This shaft takes engine rotation at its rear, drives a belt pulley and passes the rest to a magneto coupling in front. Stations are in mm behind the front face of the front bearing.
- Front coupling hub: −7 to 0. Rear coupling hub: 44 to 51. Both have 17 mm bores with eight round-flute splines, 5 mm flutes 1.5 mm deep, and are clamped by a 1/4-28 screw and washer.
- Bearings, 20 mm bore: 0 to 7 and 29.8 to 36.8.
- Spacer ring 7 to 7.5; pulley web 7.5 to 12, with a 24 mm bore and the same flutes.
- Spacer sleeve, 17.1 mm bore: 36.8 to 44.
- 20 N m from the rear to the pulley, 10 N m onward. Belt pull up to 1.5 kN at 8 mm. 5,000 rpm.
- No lash at any hub.
- One per drive, 100 a year.

Two bearings and three hubs along 57 mm have to run true to each other, so I turn the shaft from tempered 42CrMo4 bar and grind the journals. No heat treatment follows that could bend it.

Everything in front stacks against one 26 mm collar behind the pulley: web, spacer ring, bearing and coupling hub. Behind, a 23 mm shoulder takes the rear bearing, sleeve and hub. Each end of the shaft stops 0.3 mm short of the hub face, so the screw clamps the stack and not the shaft.

The flutes are cut 0.03 mm narrower than the hubs' lobes. The hubs go on warm and have no lash.

Between collar and shoulder the shaft narrows to 14 mm to save weight. That matches the core left by the end splines. Round the tapped hole this core sees about 39 MPa in torsion at 20 N m, and belt pull adds about 15 MPa of bending at the waist. A 5.5 mm hole runs right through and is tapped 12 mm deep at each end.

The part in CadQuery (millimetres):

```python
"""Input shaft. Through shaft: input coupler behind, sprocket (the belt pulley) and the magneto's coupler in front

Z runs along the shaft toward the front. The front face of the front bearing, from which the brief counts
its stations rearward, lies at Z = -5.5: station s is at Z = -5.5 - s.
"""

import cadquery as cq

FLANGE_Z = -42.3
CUP_Z = 30.7
CUP_FLOOR_Z = -3.8
CUP_FLOOR_T = 1.7
BEARING_BORE = 20
BEARING_W = 7
FRONT_JOURNAL_D = BEARING_BORE + 0.003  # a light fit is enough, as the coupler clamps this ring
REAR_JOURNAL_D = BEARING_BORE + 0.007  # the middle of k5
LEAD_IN = 0.5
SHIM_T = 0.5
WEB_T = 4.5
FLUTES, FLUTE_D, FLUTE_DEPTH = 8, 5, 1.5
SPLINE_PLAY, FLUTE_GRIP = 0.03, 0.03  # play on the crests, and how much narrower a flute is than its lobe
COUPLER_SPLINE_D, SPROCKET_SPLINE_D = 17, 24
JAW_GAP = 18
HUB_H = 1.5  # from Z = 0 forward to the end face of the front coupling hub
TAIL_D = 23
FRONT_BEARING_Z = CUP_FLOOR_Z - CUP_FLOOR_T
WEB_Z = FRONT_BEARING_Z - BEARING_W - SHIM_T
COLLAR_D, COLLAR_T = 26, 1.2
COLLAR_Z = WEB_Z - WEB_T - COLLAR_T
INPUT_BEARING_Z = -35.3
INPUT_COUPLER_Z = FLANGE_Z - CUP_Z + JAW_GAP  # the rear hub's end face lies HUB_H behind this
DRAW = 0.3  # shafts and journals end short, so that the end screws clamp the stack
NOSE_Z = HUB_H - DRAW
WAIST_D, SHOULDER_T, SHAFT_CHAMFER = 14, 1.5, 0.4
END_THREAD_DEPTH, END_DRILL_D = 12, 5.5
QUARTER = 6.35


def flute_radius(major):
    """The circle on which the centres of a spline's flutes lie."""
    return major / 2 - FLUTE_DEPTH + FLUTE_D / 2


def shaft_front():
    """(radius, z) points from the front end to the collar behind the sprocket."""
    nose, journal, seat = (COUPLER_SPLINE_D - SPLINE_PLAY) / 2, FRONT_JOURNAL_D / 2, (SPROCKET_SPLINE_D - SPLINE_PLAY) / 2
    step, seat_z, c = FRONT_BEARING_Z - DRAW, WEB_Z - DRAW, SHAFT_CHAMFER
    return [(nose - c, NOSE_Z), (nose, NOSE_Z - c), (nose, step), (journal - LEAD_IN, step), (journal, step - LEAD_IN), (journal, seat_z),
            (seat - c, seat_z), (seat, seat_z - c), (seat, WEB_Z - WEB_T), (COLLAR_D / 2, WEB_Z - WEB_T), (COLLAR_D / 2, COLLAR_Z)]


def input_shaft_rear():
    nose, journal, c = (COUPLER_SPLINE_D - SPLINE_PLAY) / 2, REAR_JOURNAL_D / 2, SHAFT_CHAMFER
    step, end = INPUT_BEARING_Z - BEARING_W + DRAW, INPUT_COUPLER_Z - NOSE_Z
    waist = [(BEARING_BORE / 2, COLLAR_Z), (WAIST_D / 2, COLLAR_Z - (BEARING_BORE - WAIST_D) / 2),
             (WAIST_D / 2, INPUT_BEARING_Z + SHOULDER_T + (TAIL_D - WAIST_D) / 2), (TAIL_D / 2, INPUT_BEARING_Z + SHOULDER_T)]
    return [*waist, (TAIL_D / 2, INPUT_BEARING_Z), (journal, INPUT_BEARING_Z), (journal, step + c), (journal - c, step), (nose, step), (nose, end + c), (nose - c, end)]


FLUTE_L = NOSE_Z - FRONT_BEARING_Z + DRAW

end = INPUT_COUPLER_Z - NOSE_Z
shaft = (
    cq.Workplane("XZ")
    .polyline([(0, NOSE_Z), *shaft_front(), *input_shaft_rear(), (0, end)])
    .close()
    .revolve(360, (0, 0, 0), (0, 1, 0))
)
for major, z, length in ((COUPLER_SPLINE_D, NOSE_Z, FLUTE_L), (SPROCKET_SPLINE_D, WEB_Z, WEB_T), (COUPLER_SPLINE_D, end + FLUTE_L, FLUTE_L)):
    flutes = (
        cq.Workplane("XY", origin=(0, 0, z))
        .polarArray(flute_radius(major), 0, 360, FLUTES)
        .circle((FLUTE_D - FLUTE_GRIP) / 2)
        .extrude(-length)
    )
    shaft = shaft.cut(flutes)
for z, depth in ((NOSE_Z, -END_THREAD_DEPTH), (end, END_THREAD_DEPTH)):
    shaft = shaft.cut(cq.Workplane("XY", origin=(0, 0, z)).circle(QUARTER / 2).extrude(depth))
shaft = shaft.cut(cq.Workplane("XY", origin=(0, 0, end)).circle(END_DRILL_D / 2).extrude(NOSE_Z - end))

result = shaft
```
